Design the shaft of a 1.5 kW servo motor. Stations run rearward from the mounting face.

- Output: 24 h6, plain, from -55 to -5.
- Oil seal for a 30 mm shaft; lip at -0.5.
- Front bearing: 30 x 62 x 16, at 8 to 24. It locates the rotor both ways.
- Two rotor cores: bore 35, together 28.5 to 90.5. Each has two opposite keyways, 10 wide and 3.3 deep, which must line up from core to core.
- Rear bearing: 20 x 47 x 14, at 100 to 114.
- Encoder coupling: disc 12 across, at 115 to 122, with a slot 2.92 wide and 2.5 deep that springs onto the shaft.
- Loads: 980 N radial or 490 N axial at the tip; 42 N m peak.
- 4,000 r/min at most; balance matters; oil splash in front.
- 12,000 a year.

The diameters fall away from a 39 mm collar at 24 to 28.5, which stops the front bearing on one side and the cores on the other. A retaining ring in a 28.6 groove holds the bearing from the front.

The worst section is the 24 mm end at its step. Bending is 980 x 50 / 1,357 = 36 MPa, and peak torque adds 15 MPa of shear. C45 bears that easily, even with the stress tripled at the sharp corner.

The cores are shrunk on with 0.05 of grip. Two opposite keyseats, 40 long and 5 deep, take keys that bridge both cores: they line them up, share the torque at 1,200 N each and leave the shaft balanced.

The seal's track is 29.95, so the bearing slides over it. It is induction hardened, because the lip rubs at 6.3 m/s. All fits are ground between 60 degree centres with a 2.5 pilot and a 5.3 mouth. The front one is 5 deep and stays in the shaft; in a plain 90 degree cone, 4 across and 2 deep, a 60 degree point would bottom before it bears. The rear one would cut through the tang, so it lies in 10 mm of spare length, cut off after grinding and before the tang is milled. The rear end is milled to a tang 3 wide, which the coupling's slot grips by 0.08.

CAD program (CadQuery, mm):

```python
"""Shaft."""

import math
import cadquery as cq

FRAME_Z = 18
FRAME_L = 79
REAR_L = 25.3
REAR_Z = FRAME_Z + FRAME_L
ENCODER_Z = REAR_Z + REAR_L
LEAD_IN = 0.5
FRONT_BEARING = (30, 62, 16)
REAR_BEARING = (20, 47, 14)
FRONT_BEARING_Z, REAR_BEARING_Z = 8, 100
FRONT_SHOULDER_Z = FRONT_BEARING_Z + FRONT_BEARING[2]
SHAFT_D, SHAFT_OUT, SHAFT_USABLE = 24, 55, 50
CENTRE_D, CENTRE_PILOT_D, CENTRE_DEPTH = 5.3, 2.5, 5  # for grinding; the rear centre is in 10 of spare length, cut off before the tang is milled
CENTRE_CONE = (CENTRE_D - CENTRE_PILOT_D) / 2 / math.tan(math.radians(30))  # depth of its 60 degree cone
SEAL_TRACK_D, COLLAR_D, CORE_SEAT_D, NECK_D, STUB_D = 29.95, 39, 35, 26, 12
FRONT_RING = (28.6, 1.5, 1.6)  # DIN 471 groove, ring thickness, groove width
KEY_W = 10
KEY_H = 8
KEY_L = 40
KEY_SEAT = 5
KEY_ANGLES = (0, 180)  # two opposite keys keep the rotor in balance
TANG_W, TANG_H = 3, 2.5
STATOR_Z = 28.5
LAMINATIONS = 124
LAMINATION_T = 0.5
STACK = LAMINATIONS * LAMINATION_T  # height of the stator's laminations; the two rotor cores together are as long
STATOR_END = STATOR_Z + STACK
CORE_GRIP = 0.05
COUPLING_L = 7
COUPLING_PLAY = 0.3
TANG_Z = ENCODER_Z - COUPLING_L - 2 * COUPLING_PLAY


def stepped(start, steps):
    """A shaft's profile from one end toward its largest diameter; steps are (diameter, the station where it ends, chamfer)."""
    points, z = [], start
    for diameter, end, edge in steps:
        way = math.copysign(1, end - z)
        if edge:
            points.append((diameter / 2 - edge, z))
        points += [(diameter / 2, z + way * edge), (diameter / 2, end)]
        z = end
    return points


SHAFT_END = TANG_Z + TANG_H
JOURNAL_GRIP = 0.01  # k5 on the bearing journals
groove, _, width = FRONT_RING
SHAFT_FRONT_STEPS = [(SHAFT_D, SHAFT_USABLE - SHAFT_OUT, 1), (SEAL_TRACK_D, FRONT_BEARING_Z - width, 1), (groove, FRONT_BEARING_Z, 0),
                     (FRONT_BEARING[0] + JOURNAL_GRIP, FRONT_SHOULDER_Z, 0.03), (COLLAR_D, STATOR_Z - 0.3, 0.3)]
SHAFT_REAR_STEPS = [(STUB_D, TANG_Z - 0.5, 0.3), (REAR_BEARING[0] + JOURNAL_GRIP, REAR_BEARING_Z, LEAD_IN), (NECK_D, STATOR_END + 1, 0.3),
                    (CORE_SEAT_D + CORE_GRIP, STATOR_Z, 1)]
KEY_Z = STATOR_Z + STACK / 2
KEY_FLOOR = CORE_SEAT_D / 2 - KEY_SEAT


def tang_cheeks(z):
    """What is milled from a shaft's end to leave a coupling tang along Y, between z and z + TANG_H."""
    return (
        cq.Workplane("XY", origin=(0, 0, z))
        .pushPoints([(side * (TANG_W + STUB_D) / 2, 0) for side in (-1, 1)])
        .rect(STUB_D, STUB_D + 2)
        .extrude(TANG_H)
    )


def make_key():
    return cq.Workplane("YZ", origin=(KEY_FLOOR, 0, KEY_Z)).slot2D(KEY_L, KEY_W, 90).extrude(KEY_H)


profile = [
    (0, CENTRE_DEPTH - SHAFT_OUT),
    (CENTRE_PILOT_D / 2, CENTRE_DEPTH - 0.3 * CENTRE_PILOT_D - SHAFT_OUT),
    (CENTRE_PILOT_D / 2, CENTRE_CONE - SHAFT_OUT),
    (CENTRE_D / 2, -SHAFT_OUT),
    *stepped(-SHAFT_OUT, SHAFT_FRONT_STEPS),
    (COLLAR_D / 2 - 0.3, STATOR_Z),
    *stepped(SHAFT_END, SHAFT_REAR_STEPS)[::-1],
    (0, SHAFT_END),
]
shaft = cq.Workplane("XZ").polyline(profile).close().revolve(360, (0, 0, 0), (0, 1, 0))
for angle in KEY_ANGLES:
    shaft = shaft.cut(make_key().rotate((0, 0, 0), (0, 0, 1), angle))
shaft = shaft.cut(tang_cheeks(TANG_Z))

result = shaft
```
